- Ring-shaped circuit board that joins a motor's 18 coils in star and holds its leads. Two in each vacuum robot drive, 600 a year.
- Angles count from the first coil; coils follow every 20°. Their 0.45 mm wire ends rise at radius 51, -7°, and radius 57, +7° from each coil.
- The board lies on the coils, with 7 mm from there to the roof. A pocket in the roof gives the leads' bends more height, round radius 55.5 from about 20° to 57°.
- Inside stands a steel can, 95.9 mm across; outside is the housing's 128 mm bore.
- Screws with 4.5 mm heads, on 123 mm at 40° and every 60°, go in after the board.
- Leads: three AWG 24 (0.64 A, 1.9 A peak) and two AWG 26 for the winding's thermistor, which sits on the board. Cable bundles pass at 50° and, in one of the two motors, at -10°, and no pull on them may reach the solder. Ties are 2.5 mm wide.
- Under 0.1 mbar, baked at 80 °C.

The ring has to slip over the can and leave the screws free. A 98 mm bore clears the can by about 1 mm, and an outside of 117.5 mm clears the screw heads by 0.5 mm.

The bundles need a hold farther out, so two ears reach to radius 62.5, 1.5 mm short of the housing. They stand at 50° and -10°, each 10° from the nearest screw, so a driver still gets past. A tie goes through the ear's 4 x 1.3 mm slot and round a bridge 3 mm wide, which takes the pull before it reaches the solder. The ears' corners are rounded by 1 mm.

Thirty-six holes of 0.7 mm take the coils' ends, on two circles with room for tracks between. The five leads stand in one row at radius 54, from 25° to 38°, under the pocket. Their holes are 0.9 mm for the phases and 0.7 mm for the thinner pair.

It is a 1.6 mm FR4 board, etched and drilled.

The part in build123d (millimetres):

```python
"""Stator board. Joins the coils in star; carries the winding's thermistor, the motor's leads and the harnesses' ties."""

import math
from collections import namedtuple
from build123d import *

Lead = namedtuple("Lead", "gauge amps hole")
BOARD_T = 1.6
PHASE_AMPS = 0.64
SLOTS = 18
COIL_HOLE = 0.7
STATOR_BOARD_D, STATOR_BOARD_BORE = 117.5, 98
INNER_LANE, MIDDLE_LANE, OUTER_LANE = 51, 54, 57  # radii of the board's tracks
COIL_PADS = {"start": (INNER_LANE, -7), "finish": (OUTER_LANE, 7)}  # radius, and angle from the coil's tooth
PHASE_LEAD, SENSE_LEAD = Lead(24, PHASE_AMPS, hole=0.9), Lead(26, 0.001, hole=0.7)
LEADS = {"U": PHASE_LEAD, "V": PHASE_LEAD, "W": PHASE_LEAD, "NTC": SENSE_LEAD, "RETURN": SENSE_LEAD}
PAD_ROW_ANGLE, PAD_STEP = 31.5, 3.25  # the leads' pads stand in one row
MOTOR_PADS = {name: (MIDDLE_LANE, PAD_ROW_ANGLE + k * PAD_STEP) for k, name in enumerate(["RETURN", "NTC", "U", "V", "W"], -2)}
MOTOR_EAR, ENCODER_EAR = 50, -10  # angles, between coils
EAR_R, EAR_L, EAR_BRIDGE, EAR_SLOT, EAR_FILLET = 61, 9, 3, (4, 1.3), 1


def polar(r, angle):
    return r * math.cos(math.radians(angle)), r * math.sin(math.radians(angle))


def circle(d, count, first=0):
    return [polar(d / 2, first + 360 * k / count) for k in range(count)]


DOWNWARD = (Align.CENTER, Align.CENTER, Align.MAX)


def level(z):
    """A face that looks up."""
    return Pos(0, 0, z)


def on(face, points):
    return [Pos(point) * face for point in points]


def drilled(face, points, d, depth):
    with Locations(*on(face, points)):
        Cylinder(d / 2, depth, align=DOWNWARD, mode=Mode.SUBTRACT)


def stator_board_outline():
    """A ring with two ears; a tie goes through an ear's slot and round its bridge."""
    ears = [Rot(0, 0, angle) * Pos(EAR_R, 0) for angle in (MOTOR_EAR, ENCODER_EAR)]
    with BuildSketch() as outline:
        Circle(STATOR_BOARD_D / 2)
        with Locations(*ears), Locations((EAR_BRIDGE / 2, 0)):
            Rectangle(2 * EAR_BRIDGE, EAR_L, align=(Align.MAX, Align.CENTER))
        fillet(outline.edges().filter_by(GeomType.LINE).vertices(), EAR_FILLET)
        with Locations(*ears), Locations((-(EAR_BRIDGE + EAR_SLOT[1]) / 2, 0)):
            SlotOverall(*EAR_SLOT, rotation=90, mode=Mode.SUBTRACT)
        Circle(STATOR_BOARD_BORE / 2, mode=Mode.SUBTRACT)
    return outline.sketch


with BuildPart() as board:
    extrude(stator_board_outline(), BOARD_T)
    for r, angle in COIL_PADS.values():
        drilled(level(BOARD_T), circle(2 * r, SLOTS, angle), COIL_HOLE, BOARD_T)
    for name, lead in LEADS.items():
        drilled(level(BOARD_T), [polar(*MOTOR_PADS[name])], lead.hole, BOARD_T)

result = board.part
```
